Top member of the bracket that hangs one sprung wheel module under a cart's chassis. Datum: the wheel axle's centre line (x = 0) and the cart's side face (depth 0).

- Bolts up against a 15 mm chassis plate with four M20 x 45 bolts from above, on 3 mm washers: x ±222.5 at depth 275, x ±272.5 at depth 460.
- Two 16 mm dowels at x ±272.5, depth 365, keep the wheel square to the cart.
- Two M20 spring posts screw in from below at x ±272.5, depth 287.
- A 25 mm upright wall, 380 wide, joins it underneath at depth 328 to 353, with two gussets behind it.
- Wheel force 18.4 kN upward at depth 110.
- Room: x ±335; a girder stands at depth 487, and 8 mm fenders under the chassis plate reach in to depth 252.5.
- 80 a year.

The wheel pushes up well outboard of the bolts and tries to prise the plate off at its rear edge. About the front edge, at depth 255, that is 18.4 x 0.145 = 2.67 kN m. The rear bolts, 205 behind it, hold this with 6.5 kN each, little for M20.

I make it from 30 mm S355, plasma cut to 605 x 220 with R6 corners. The thickness is there for the threads: bolts and posts screw straight into the plate, and an M20 x 45 through washer and chassis plate still has 27 mm of engagement, with no nuts to reach from below. The rear edge at depth 475 clears the girder by 12, and the front edge clears the fenders by 2.5.

Threads are tapped after welding, so heat cannot move them. The dowel holes come last: the finished bracket is bolted into its own bay, set square, and reamed together with the chassis plate, 0.02 under size to grip the dowels. The chassis plate's holes are then eased, so that the bracket comes off with its dowels.

The model, in OpenSCAD:

```openscad
// Bracket plate.

$fn = 96;

eps = 0.01;
seat_fit = 0.02;  // interference of a dowel
carrier_at = 255;
bracket_l = 605;
bracket_w = 220;
bracket_t = 30;
bracket_r = 6;
post_x = 272.5;
post_at = 287;
module_dowel_d = 16;
module_bolts = [for (p = [[222.5, 275], [post_x, 460]], s = [-1, 1]) [s * p[0], p[1]]];
module_dowels = [for (s = [-1, 1]) [s * post_x, 365]];
post_thread = 20;

module panel(x0, x1, y0, y1, r) {
    translate([x0 + r, y0 + r])
        offset(r = r)
            square([x1 - x0 - 2 * r, y1 - y0 - 2 * r]);
}

module holes(d, at) {
    for (p = at)
        translate([p[0], p[1], -eps])
            cylinder(d = d, h = bracket_t + 2 * eps);
}

difference() {
    linear_extrude(height = bracket_t)
        panel(-bracket_l / 2, bracket_l / 2, carrier_at, carrier_at + bracket_w, bracket_r);
    holes(post_thread, concat(module_bolts, [for (s = [-1, 1]) [s * post_x, post_at]]));
    holes(module_dowel_d - seat_fit, module_dowels);
}
```
